A servo motor's stator core is a stack of 180 of these sheets, 90 mm long in all, shrunk into an aluminium housing bored 101.82 mm. A six-pole rotor 57 mm across turns inside at 3000 rpm with a 0.5 mm gap; its magnets cover 54 of every 60 degrees and give about 0.65 T, and the three-phase winding puts 1008 conductors of 0.85 mm wire through the core. Measured from the axis, a 6 mm dowel in the housing reaches in to 47.5 mm at the bottom, two 2.4 mm leads must run the length of the core outside the winding at the top, and 540,000 sheets are needed a year.

The field alternates at 150 Hz, so the core needs thin insulated sheet: 0.5 mm M400-50A with bonding varnish. At 540,000 a year a progressive die is the clear choice.

The bore is 58 mm for the 0.5 mm gap. Eighteen slots give one per pole and phase, with 56 conductors each. The slots widen outward so that the teeth stay parallel, about 5.3 mm wide; a tooth gathers 10.1 mm of gap and runs at 0.65 × 10.1 / 5.3 = 1.2 T. Behind the slots, 8 mm of yoke carries half a pole's flux at about 1.1 T.

The slot mouths are 2.5 mm wide, enough to feed the wire in. The outside is 102 mm, which gives 0.18 mm of interference.

Two notches, 6.1 wide and 4 deep, lie opposite each other: one slides over the dowel, the other takes the leads. Both are centred behind a tooth, where the iron to the nearest slot is still about 5.3 mm.

CAD program (CadQuery, mm):

```python
"""Stator lamination. The upper notch is the way for the brake leads; the lower one slides over the dowel."""

import cadquery as cq

STATOR_D = 102
STATOR_BORE = 58
SHEET = 0.5
SLOTS = 18
STATOR_SLOT = [(28, 1.25), (30, 1.25), (31, 2.75), (43, 4.85)]  # radius, half width
SLOT_CORNER_R = 3.5
NOTCH_W, NOTCH_DEPTH = 6.1, 4
NOTCH_CORNER_R = 0.6

NOTCH_FLOOR = STATOR_D / 2 - NOTCH_DEPTH

punch = (
    cq.Workplane("XY")
    .polyline([(x, -y) for x, y in STATOR_SLOT] + STATOR_SLOT[::-1])
    .close()
    .extrude(SHEET)
    .edges("|Z and >X")
    .fillet(SLOT_CORNER_R)
)

notches = (
    cq.Workplane("XY")
    .pushPoints([(0, side * (NOTCH_FLOOR + NOTCH_W / 2)) for side in (1, -1)])
    .rect(NOTCH_W, NOTCH_W)
    .extrude(SHEET)
    .edges("|Z")
    .fillet(NOTCH_CORNER_R)
)

sheet = (
    cq.Workplane("XY")
    .circle(STATOR_D / 2)
    .circle(STATOR_BORE / 2)
    .extrude(SHEET)
    .cut(notches)
)
for i in range(SLOTS):
    sheet = sheet.cut(punch.rotate((0, 0, 0), (0, 0, 1), i * 360 / SLOTS))

result = sheet
```
